When a magnetic switch on a rented gripper is replaced, the new one has to sit at the old height, and this small stop marks it. It lives in an upright groove of 4.2 mm round section in hard-anodised aluminium, open to the outside through a 3.5 mm slot, and a 4 mm round switch is pushed up against it by hand. It has to be set anywhere along the groove from outside, hold there, and not fall out through the slot. 600 are needed a year.

The load is only a fingertip's push, so the stop can be plastic: acetal, turned from rod, which is softer than the anodised groove and doesn't scratch it.

At 4.1 mm across it slides in the 4.2 mm groove but can't pass the 3.5 mm slot. It is 6 mm long, with 0.3 mm chamfers at both ends to help it in.

An M2 thread runs right across its middle. A set screw, turned through the slot, bears on the groove's floor and pushes the stop outward against the edges of the slot, which clamps it at any height. Backing the screw off frees it again.

CAD program (build123d, mm):

```python
"""Sensor stop."""

from build123d import *

EDGE = 0.3
STOP_SCREW_D = 2
STOP_D = 4.1
STOP_L = 6

with BuildPart() as stop:
    Cylinder(STOP_D / 2, STOP_L)
    chamfer(stop.edges().filter_by(GeomType.CIRCLE), EDGE)
    Cylinder(STOP_SCREW_D / 2, 2 * STOP_D, rotation=(0, 90, 0), mode=Mode.SUBTRACT)

result = stop.part
```
